Please design the right-hand end plate of the console on a benchtop water bath. It closes the space where relays give off about 14 W, and gives access to the drain hose. Air enters through slots in the base.

y runs rearwards from the cabinet front, z up from the base's underside, in mm.
- Console: outside profile through (0, 304), (−59, 245) and (0, 112), then straight down to a flange with its top at z = 0; outside radius 2 mm at the nose, 1 mm at the two bends beside it. Its end is 139 from the centreline, and the plate is TIG-welded onto it.
- Deck: underside z = 317; its edge hangs outside the plate to z = 310, inner face 140.5 from the centreline.
- Side panel: starts at y = 45.
- Bulkhead: front face y = 34, above z = 110.
- Drain plug: 16 mm head centred at y = 17.5, z = 38, ending 2 mm inside the console's end. Fingers grip it and draw out 300 mm of hose. A pocket behind it spans y = 6 to 32, z = 2 to 102. Its front is open, 5 mm behind the inner face of the console's front sheet at y = 1.

Fingers must not reach the relays. One per bath, 300 a year.

The outline follows the console, so the free choices are the openings. I cut the plate flat by laser from 1 mm DC01, which leaves 0.5 mm inside the deck's edge, and powder-coat it with the console.

The hose opening is 21 × 62 mm, from y = 5 to 26 and z = 23 to 85. The plug's head takes up z = 30 to 46, so 39 mm stay free above it for a finger to reach in and hook it out. In height the opening lies wholly within the pocket, which stops the hand there. At the front it starts 1 mm ahead of the pocket, but the gap between pocket and console is only 5 mm, too narrow for a finger.

Five slots, 30 × 3 mm, let warm air out near the top, the highest centred at z = 269. They lie parallel to the 45° control panel and end at y = 18, ahead of the bulkhead, so they vent the relay space. A fingertip can't enter 3 mm.

The rear edge stops 0.3 mm short of the side panel. The top edge reaches z = 315, 5 mm up behind the deck's edge, so that water dripping off the deck falls outside.

The model, in CadQuery:

```python
"""Right cheek. One side of the console; hand is 1 for the right, -1 for the left.

x = 0 is the plate's outer face, 140 mm from the centreline.
"""

import cadquery as cq

T = 1
FOOT_H = 20
DECK_Z = 338
WALL_H = DECK_Z - T - FOOT_H
SEAM_Y, SEAM_GAP, NOSE, NOSE_H, CREASE_H = 45, 0.3, 59, 245, 112
VENT_Y, VENT_H, VENT_PITCH = 7, 269, 15
HATCH_Y, HATCH_H, HATCH = 15.5, 54, (21, 62)
CHEEK_EARTH = (22, 100)
SLOT_W = 3
CONSOLE_LINE = [(0, NOSE_H + NOSE), (-NOSE, NOSE_H), (0, CREASE_H)]
hand = 1

top, rear = WALL_H - 2 * T, SEAM_Y - SEAM_GAP
cheek = (
    cq.Workplane("YZ")
    .polyline([(0, top), *CONSOLE_LINE, (0, 0), (rear, 0), (rear, top)])
    .close()
    .extrude(-hand * T)
)
# The front corners below the top one, then the nose
cheek = (
    cheek.edges("|X")
    .edges(cq.selectors.BoxSelector((-2 * T, -1, -1), (2 * T, 1, top - 1)))
    .fillet(T)
)
cheek = cheek.edges("|X").edges("<Y").fillet(2 * T)

vents = (
    cq.Workplane("YZ")
    .pushPoints([(VENT_Y, VENT_H - VENT_PITCH * i) for i in range(5)])
    .slot2D(30, SLOT_W, 45)
    .extrude(-hand * T)
)
if hand > 0:
    opening = (
        cq.Workplane("YZ")
        .center(HATCH_Y, HATCH_H)
        .rect(*HATCH)
        .extrude(-hand * T)
        .edges("|X")
        .fillet(3)
    )
else:
    opening = cq.Workplane("YZ").center(*CHEEK_EARTH).circle(2).extrude(-hand * T)

result = cheek.cut(vents).cut(opening)
```
